In a robot's waist drive this gear passes the motion from a 24-tooth pinion 34 mm wide to a 92-tooth wheel 32 mm wide, both module 3 and 20°, with their centres in one line, 99 and 201 mm from its own. It turns at up to 1,670 rpm in a greased chamber, on two 6206 ball bearings side by side on a fixed 30 mm shaft; above the teeth there are 10 mm to the cover. The pinion's torque peaks at 71 N m in both directions, each mesh should have about 0.12 mm of backlash, and 200 robots a year take one each.

The centre distances fix 42 teeth. At 71 N m the pinion pushes with 71 / 0.036 = 2.0 kN. Both meshes load the gear the same way, so its bearings carry 3.9 kN. Each tooth bends both ways in every turn, at about 53 MPa with a form factor of 0.39. Wear on the flanks matters more, so I use 16MnCr5, hobbed soft and then case hardened.

The face is 32 mm wide, exactly two 6206 bearings. Their seat is ground to 61.98 mm for a tight fit, as the load turns relative to the outer rings. A lip 4 mm high, open to 54 mm, stops them at the top. It stays 6 mm below the cover. Both bearings are pressed in from below, and 28 mm of steel remains between seat and tooth root. The teeth are thinned by 0.06 mm, this gear's half of the backlash.

The model, in CadQuery:

```python
"""Idler. Its axis is z, and z = 0 is the floor under the robot, so its lower face lies at z = 378 and the lip is on top."""

import math
import cadquery as cq

TIGHT = 0.02


def polar(r, degrees):
    return r * math.cos(math.radians(degrees)), r * math.sin(math.radians(degrees))


MODULE = 3
IDLER_TEETH = 42
GEAR_Z = 378
GEAR_T = 32
IDLER_BEARING = (30, 62, 16)
BACKLASH, PRESSURE_ANGLE = 0.06, 20  # each gear's share: 0.12 in a mesh, and 0.15 at the tool at full reach


def tip_r(teeth):
    return MODULE * (teeth + 2) / 2


IDLER_SEAT_R = (IDLER_BEARING[1] - TIGHT) / 2


def tooth_gaps(teeth, z0, z1):
    """The gaps of an involute spur gear with a tooth on x."""
    pitch_r = MODULE * teeth / 2
    base_r, root_r = pitch_r * math.cos(math.radians(PRESSURE_ANGLE)), pitch_r - 1.25 * MODULE

    def involute(r):
        a = math.acos(min(base_r / r, 1))
        return math.degrees(math.tan(a) - a)

    half = 90 / teeth + math.degrees(BACKLASH / 2 / pitch_r) - involute(pitch_r)
    start, end = max(base_r, pitch_r - MODULE), tip_r(teeth) + 0.3
    flank = [cq.Vector(*polar(r, half + involute(r)), z0) for r in (start + (end - start) * k / 5 for k in range(6))]
    other = [cq.Vector(p.x, -p.y, z0) for p in flank]
    root = [cq.Vector(root_r, side * (flank[0].y - 0.25 * MODULE - 0.35 * (start - pitch_r + MODULE)), z0) for side in (1, -1)]
    gap = cq.Wire.assembleEdges([
        cq.Edge.makeSpline(flank),
        cq.Edge.makeLine(flank[-1], other[-1]),
        cq.Edge.makeSpline(other),
        cq.Edge.makeTangentArc(root[1], cq.Vector(0.35, -1, 0), other[0]),
        cq.Edge.makeLine(root[1], root[0]),
        cq.Edge.makeTangentArc(root[0], cq.Vector(0.35, 1, 0), flank[0]),
    ])
    solid = cq.Solid.extrudeLinear(gap, [], cq.Vector(0, 0, z1 - z0))
    return cq.Compound.makeCompound(
        [solid.rotate(cq.Vector(0, 0, 0), cq.Vector(0, 0, 1), (k + 0.5) * 360 / teeth) for k in range(teeth)]
    )


idler = (
    cq.Workplane("XZ")
    .moveTo(IDLER_SEAT_R + 0.5, GEAR_Z)
    .lineTo(tip_r(IDLER_TEETH), GEAR_Z)
    .lineTo(tip_r(IDLER_TEETH), GEAR_Z + GEAR_T)
    .lineTo(42 + 1.5, GEAR_Z + GEAR_T)
    .tangentArcPoint((42, GEAR_Z + GEAR_T + 1.5), relative=False)
    .lineTo(42, GEAR_Z + GEAR_T + 4)
    .lineTo(27, GEAR_Z + GEAR_T + 4)
    .lineTo(27, GEAR_Z + GEAR_T)
    .lineTo(IDLER_SEAT_R, GEAR_Z + GEAR_T)
    .lineTo(IDLER_SEAT_R, GEAR_Z + 0.5)
    .close()
    .revolve(360, (0, 0, 0), (0, 1, 0))
    .cut(cq.Workplane(obj=tooth_gaps(IDLER_TEETH, GEAR_Z - 1, GEAR_Z + GEAR_T + 1)))
)

result = idler
```
